In a gripper's drive, a short shaft links a spur gear to a bevel pinion. Distances run along it from the point where the bevel axes cross. The pinion has an 8 mm bore, its back lies at 28 mm and its M4 set screw at 24.5 mm. Two ball bearings, 10 x 22 x 6 mm, start at 30.5 and 41.5 mm. The spur gear's 8 mm bore runs from 56.5 to 65.5 mm, with an M4 set screw at 62.5 mm.

At peak grip the shaft carries about 1.2 N m, and the pinion's teeth push sideways with about 150 N at 17 mm. It turns at up to 115 rpm in vacuum grease. Four are needed a year.

The pinion overhangs its bearing, so bending matters more than torque. The worst place is the end of the pinion's set screw flat, at 27.5 mm: 150 N x 10.5 mm over about 42 mm³ gives 38 MPa. That is little for 42CrMo4, and at this size the better steel costs almost nothing extra.

The shaft is 49.5 mm long and turned from both ends. A 12.5 mm collar fills the 5 mm between the bearings and sets their distance, so one bearing goes on from each end. Each gear stops against a step where the 10 mm diameter ends.

Journals and gear seats are ground; the seats measure 7.98 mm. To run true with each other they are ground between centres, so both ends have a centre hole: a 60° cone, 2.9 mm wide and 2.5 mm deep. With one only in the spur gear's end, the grinder would have nothing to hold the pinion's end by. Two flats, 6 mm long and 3 mm from the axis, lie under the set screws, so the screws drive on a face and their burrs cannot jam the bores.

The model, in CadQuery:

```python
"""Bevel shaft."""

import math
import cadquery as cq

LEAD_IN = 0.5
SEAT_PLAY = 0.02
BALL_BORE = 10
CENTRE_HOLE = 2.5
PLATE_T = 6
SPUR_W = 7
SPUR_L = 13
SPUR_DISH = 4
SPUR_AT = PLATE_T + 1
FLAT_AT = 3
PINION_BORE = 8
BEVEL_FACE = 6
BEVEL_PINION_BORE = 8
BEVEL_PINION_BACK, BEVEL_PINION_SCREW = 28, 24.5  # back and set screw: from the apex
LAY_BORE = 10
LAY_W = 6
LAY_AT = (30.5, 41.5)
LAY_SHOULDER = 12.5
BLOCK_X = (28.5, 45.5)


def turned(*points):
    """A half section (radius, z) revolved about Z."""
    return cq.Workplane("XZ").polyline(points).close().revolve(360, (0, 0, 0), (0, 1, 0))


def pinion_end(end):
    """The shaft's end from its last journal on: the seat of the spur gear, and the centre hole."""
    ring, r, seat = BALL_BORE / 2, (PINION_BORE - SEAT_PLAY) / 2, end - SPUR_L + SPUR_DISH
    return [
        (ring, seat - LEAD_IN),
        (ring - LEAD_IN, seat),
        (r, seat),
        (r, end - LEAD_IN),
        (r - LEAD_IN, end),
        (CENTRE_R, end),
        (0, end - CENTRE_HOLE),
    ]


FLAT_L = SPUR_L - SPUR_W
CENTRE_R = CENTRE_HOLE * math.tan(math.radians(30))
LAY_END = BLOCK_X[1] + SPUR_AT + SPUR_L
LAY_START = BEVEL_PINION_BACK - 2 * BEVEL_FACE

r, ring, shoulder = (BEVEL_PINION_BORE - SEAT_PLAY) / 2, LAY_BORE / 2, LAY_SHOULDER / 2
back, (far, near) = BEVEL_PINION_BACK, LAY_AT

shaft = turned(
    (0, LAY_START + CENTRE_HOLE),
    (CENTRE_R, LAY_START),
    (r - LEAD_IN, LAY_START),
    (r, LAY_START + LEAD_IN),
    (r, back),
    (ring - LEAD_IN, back),
    (ring, back + LEAD_IN),
    (ring, far + LAY_W),
    (shoulder, far + LAY_W),
    (shoulder, near),
    (ring, near),
    *pinion_end(LAY_END),
)
for top in (BEVEL_PINION_SCREW + FLAT_L / 2, LAY_END):
    set_flat = cq.Workplane("XY", origin=(FLAT_AT, 0, top - FLAT_L)).box(
        PINION_BORE - FLAT_AT, 2 * PINION_BORE, FLAT_L, centered=(False, True, False)
    )
    shaft = shaft.cut(set_flat)

result = shaft
```
